This wheel turns a cleaning pad on a window robot and passes the pad's suction air upward, at 3 kPa below the air outside. It runs at 80 rpm both ways and must carry 2 N m.

Datum: the pad's axis, glass at z=0. A steel shaft comes down from above, with a 12 mm hexagon from z=18.3 to 10.3 and an M3 thread in its end. A bearing tower, 20 mm across, ends at z=19.5.

Below, a removable cloth ring offers a flat ledge at z=6.6, bore 90.6 mm. On it stand 36 pointed teeth, radius 45.3 to 47.2, 6.2 mm high, with 2.4 mm gaps. Its six snap barbs reach in to radius 49.2 above z=17; the arms below them stand at radius 50. The ring goes on at any angle.

On top sits a silicone seal, 2.6 mm wide, inner radius 35.4 mm, foot at z=17; its lip runs on a face at z=23. Damp, 0 to 40 °C; 200,000 a year.

Torque, air and sealing all meet here, and one ABS moulding does the three jobs. A socket 8 mm deep takes the shaft's hexagon. At 2 N m its six half flats, loaded toward the corners, bear about 10 MPa. A floor 2.4 mm thick under the shaft is clamped by a central screw.

Six 17 mm holes give 1,360 mm² for the air, with stiffening ribs between them under the 1.5 mm deck.

The skirt tapers from radius 49.8 at the deck to 49 at its foot, so the ring centres itself as it goes on. The foot stands on the ledge, and suction presses that joint shut. Inside the skirt, twelve lugs 2 mm wide enter the 2.4 mm gaps. They are pointed, so they slide off the ring's teeth into the nearest gap. The deck's edge, at z=17, catches the barbs by 0.6 mm.

Two low ribs form the seal's groove. The inner one stretches the seal by 0.45 mm in radius, so it grips.

The part in build123d (millimetres):

```python
"""Pad wheel. Its tapered skirt stands on the ring's ledge, so that the suction shuts that joint; pointed lugs inside it turn the ring."""

import math
from build123d import *

UP = (Align.CENTER, Align.CENTER, Align.MIN)
CUT = Mode.SUBTRACT


def slope(angle):
    return math.tan(math.radians(angle))


def polar(r, angle, x=0, y=0):
    return x + r * math.cos(math.radians(angle)), y + r * math.sin(math.radians(angle))


RIB = 1.2
DRAFT = 1
PLAY = 0.15  # beside the seal in its groove
SHAFT_FOOT = 10.3
COLLAR_Z = 18.3
SHAFT_HEX = 12  # across its flats; 10 MPa in the wheel at 2 N m
HUB_SCREW = 3
RING_BORE = 90.6
LEDGE_Z = 6.6
PAD_R, PAD_FOOT_R, PAD_DECK, PAD_HUB, PAD_HUB_Z = 49.8, 49, 17, 17.6, 7.9  # the wheel in the ring
LUGS = 12
LUG_W = 2
SEAL_R = 35.4
SEAL_W = 2.6
SEAL_H = 3
SEAL_STRETCH = 0.45
PAD_AIR_D, PAD_AIR_R, PAD_RIBS = 17, 23, 6


def post(points, d, z0, z1, draft=DRAFT, mode=Mode.ADD):
    """Round bosses or cores, d across at z0 and narrowing toward z1."""
    far = d / 2 - abs(z1 - z0) * slope(draft)
    with Locations(*[(x, y, min(z0, z1)) for x, y in points]):
        if draft:
            Cone(*((d / 2, far) if z1 > z0 else (far, d / 2)), abs(z1 - z0), align=UP, mode=mode)
        else:
            Cylinder(d / 2, abs(z1 - z0), align=UP, mode=mode)


def bore(points, d, z0, z1):
    post(points, d, z0, z1, 0, CUT)


def blade(length, width, z0, z1, draft=DRAFT / 2):
    """A rib along x about the z axis, of that size at z0 and narrowing toward z1."""
    less = abs(z1 - z0) * slope(draft)
    with BuildPart() as rib, Locations(Location((0, 0, z0), (math.copysign(90, z1 - z0), 0, 0))):
        Wedge(length, abs(z1 - z0), width, less, less, length - less, width - less, align=(Align.CENTER, Align.MIN, Align.CENTER))
    return rib.part


def turned(*points, arc=360):
    """The profile (r, z), turned about z; a third number rounds that corner."""
    with BuildPart() as body:
        with BuildSketch(Plane.XZ) as profile:
            with BuildLine():
                Polyline(*[p[:2] for p in points], close=True)
            make_face()
            for r, z, radius in (p for p in points if len(p) == 3):
                fillet(profile.vertices().sort_by_distance((r, z, 0))[0], radius)
        revolve(revolution_arc=arc)
    return body.part


def radial_prism(r0, r1, *half):
    """A tooth on +x from r0 to r1; half: (half width, z) from its root to its point."""
    with BuildPart() as tooth:
        with BuildSketch(Plane.YZ.offset(r0)):
            with BuildLine():
                Polyline(*half, *[(-y, z) for y, z in half[::-1]], close=True)
            make_face()
        extrude(amount=r1 - r0, dir=(1, 0, 0))
    return tooth.part


under, inside = PAD_DECK - 1.5, PAD_FOOT_R - RIB
with BuildPart() as lug:
    add(radial_prism(RING_BORE / 2 - 0.4, inside + 0.4, (LUG_W / 2 + 0.1, under), (LUG_W / 2, LEDGE_Z + 1.4), (0.2, LEDGE_Z + 0.4)))
    post([(0, 0)], RING_BORE - 0.2, LEDGE_Z, under, mode=CUT)
with BuildPart() as wheel:
    add(turned((0, under), (inside - 0.15, under, 0.6), (inside, LEDGE_Z), (PAD_FOOT_R, LEDGE_Z), (PAD_R, PAD_DECK), (0, PAD_DECK)))
    for r in (SEAL_R - RIB + SEAL_STRETCH, SEAL_R + SEAL_STRETCH + SEAL_W + PLAY):  # the seal's groove
        add(turned((r, PAD_DECK), (r + RIB, PAD_DECK), (r + RIB, PAD_DECK + SEAL_H - 0.8), (r, PAD_DECK + SEAL_H - 0.8)))
    post([(0, 0)], PAD_HUB, under, PAD_HUB_Z)
    post([(0, 0)], PAD_HUB, PAD_DECK, COLLAR_Z)
    with PolarLocations((PAD_R + PAD_HUB / 2) / 2 - 2, PAD_RIBS, 30):
        add(blade(PAD_R - PAD_HUB / 2 - 2, RIB, under, PAD_HUB_Z + 0.6))
    with PolarLocations(0, LUGS):
        add(lug.part)
    bore([polar(PAD_AIR_R, 360 * k / PAD_RIBS) for k in range(PAD_RIBS)], PAD_AIR_D, under, PAD_DECK)
    with BuildSketch(Plane.XY.offset(SHAFT_FOOT)):
        RegularPolygon(SHAFT_HEX / 2 + 0.03, 6, major_radius=False)
    extrude(amount=COLLAR_Z - SHAFT_FOOT, taper=-DRAFT / 2, mode=CUT)
    bore([(0, 0)], HUB_SCREW + 0.3, PAD_HUB_Z, SHAFT_FOOT)

result = wheel.part
```
